Small optical sensors are screwed to a slotted rail on the side of a linear slide and must be adjustable along it; this part takes their screws from inside the slot. The slot is 5.8 mm wide and 3 mm deep behind lips 1.5 mm thick, with a 3.6 mm mouth. Each sensor has two M3 x 8 screws 19 mm apart, through ears 4 mm thick. Two sensors on one rail sit 26 mm apart, centre to centre, each with its own part. The only load is the screws' clamping and a tug on a lead. Each slide has three sensors, so 1,200 are needed a year.

One plate with both threads is easier to place than two loose nuts, and it keeps the 19 mm pitch while the sensor slides. Neighbouring sensors are 26 mm apart, so the plate is 25 mm long and leaves 1 mm between two of them.

At 5.5 mm wide it slides in the 5.8 mm slot but can't turn, and it overlaps each lip by about 0.95 mm. The screw has 8 − 4 − 1.5 = 2.5 mm left for the thread, so the plate is 2.5 mm thick: five turns of M3, with the tip ending flush. Half a millimetre stays free behind it.

With so few turns I want steel threads, and 304 needs no plating that could clog them. The blanks are laser-cut with 1 mm corners, then drilled and tapped in a jig.

The model, in build123d:

```python
"""Nut plate."""

from build123d import *

EAR_PITCH = 19
NUT_PLATE_L, NUT_PLATE_W, NUT_PLATE_T, NUT_PLATE_R = 25, 5.5, 2.5, 1
DOWN = (180, 0, 0)
HANG = (Align.CENTER, Align.CENTER, Align.MAX)


def on(facing, points):
    return Locations(*[Location(point, facing) for point in points])


def bore(d, depth, chamfer=0):
    Cylinder(d / 2, depth, align=HANG, mode=Mode.SUBTRACT)
    if chamfer:
        Cone(d / 2, d / 2 + chamfer, chamfer, align=HANG, mode=Mode.SUBTRACT)


with BuildPart() as plate:
    with BuildSketch():
        RectangleRounded(NUT_PLATE_L, NUT_PLATE_W, NUT_PLATE_R)
    extrude(amount=NUT_PLATE_T)
    with on(DOWN, [(s * EAR_PITCH / 2, 0, 0) for s in (-1, 1)]):
        bore(3, NUT_PLATE_T)

result = plate.part
```
